Two parallel rods pitch a robot's ankle. This lever passes their push and pull into the ankle block and is also the block's pivot on that side. Distances run outboard from the ankle's centre, along the pitch axis.

- Ankle block: a 25 mm bore, from its face at 30 in to 27. On its floor, on a 17 mm circle, are four M3 threads, 30 degrees above and below the fore-aft line at each end, and two 4 mm dowel holes at right angles to that line.
- Bearing in the fork: 25 × 32 × 4, from 33 to 37. The fork ends at 37.
- Rods: 4 mm thick, between 51.7 and 55.7. Their 6 mm shoulder screws, with shoulders 10 mm long and M5 threads 6 mm long, stand 38 mm apart on the fore-aft line.

Peak torque is 36 N m, through ±30 degrees of travel. It works indoors. We need 20 a year.

Everything but the holes is round about one axis, so the lever is turned from 7075 and then drilled on the mill.

The journal is one diameter, 25 mm less a bonding gap, through bearing and block. A 27 mm shoulder stops the bearing's inner ring. The disc is 48 mm across and starts at 39.5, which leaves 2.5 mm to the fork. It ends at 51.2, half a millimetre short of the rods.

At 30 degrees each rod carries 36 / (0.038 × cos 30°) = 1,090 N. Its shoulder screw stands in a reamed seat 5 mm deep, so the thread only holds it in.

Two 4 mm dowels pass the torque to the block: 36 / 0.017 = 2,120 N each, or 170 MPa of shear in the steel pins. They are pressed into the lever. Four M3 screws, their heads sunk deep in the disc, only pull the lever against the bore's floor.

CAD program (CadQuery, mm):

```python
"""Ankle lever."""

import math
import cadquery as cq

CLEAR = 3.4  # M3
COUNTERBORE = 6
LEAD_IN = 0.4
GRIP = 0.02  # interference of a press fit
RING_BOND = 0.02

NOSE = 8.5
IDLER = (25, 32, 4)  # ball bearing 6705
IDLER_PCD = 17
FORK_W = 74
FORK_LEG = 6
BLOCK_W = 60

# the ankle's link
PIN = 6
THREAD = 5
SPAN = 38
SEAT = 5
CRANK_D = 48
CRANK_T = 11.7

JOURNAL_SEAT, JOURNAL_DOWEL = 3, 4  # how deep the ankle's journals sit in the block, and the pins that carry the lever's torque

ANKLE_LEVER_X = FORK_W / 2 - FORK_LEG + NOSE
JOURNAL_END = BLOCK_W / 2 - JOURNAL_SEAT
ANKLE_SCREW_X = JOURNAL_END + 11  # seat of the journals' screws

top = ANKLE_LEVER_X + CRANK_T
journal_r = (IDLER[0] - RING_BOND) / 2
shoulder_r = (IDLER[0] + 2) / 2
crank_r = CRANK_D / 2

# Runs through a fork bearing into the block; z is the distance from the ankle's centre.
lever = (
    cq.Workplane("XZ")
    .polyline([
        (0, JOURNAL_END),
        (journal_r - LEAD_IN, JOURNAL_END),
        (journal_r, JOURNAL_END + LEAD_IN),
        (journal_r, FORK_W / 2),
        (shoulder_r, FORK_W / 2),
        (shoulder_r, ANKLE_LEVER_X),
        (crank_r, ANKLE_LEVER_X),
        (crank_r, top - 0.5),
        (crank_r - 0.5, top),
        (0, top),
    ])
    .close()
    .revolve(360, (0, 0), (0, 1))
)

# Clearance holes below the seats of cap screws, and counterbores above them.
lever = (
    lever.faces(">Z").workplane(origin=(0, 0, 0))
    .rarray(IDLER_PCD * math.cos(math.radians(30)), IDLER_PCD * math.sin(math.radians(30)), 2, 2)
    .cboreHole(CLEAR, COUNTERBORE, top - ANKLE_SCREW_X)
)

# Each shoulder screw stands in a reamed seat, which takes the rod's pull off its thread.
lever = (
    lever.faces(">Z").workplane(origin=(0, 0, 0))
    .pushPoints([(-SPAN / 2, 0), (SPAN / 2, 0)])
    .cboreHole(THREAD, PIN, SEAT)
)

lever = (
    lever.faces("<Z").workplane(origin=(0, 0, 0))
    .pushPoints([(0, -IDLER_PCD / 2), (0, IDLER_PCD / 2)])
    .hole(JOURNAL_DOWEL - GRIP, 8)
)

result = lever
```
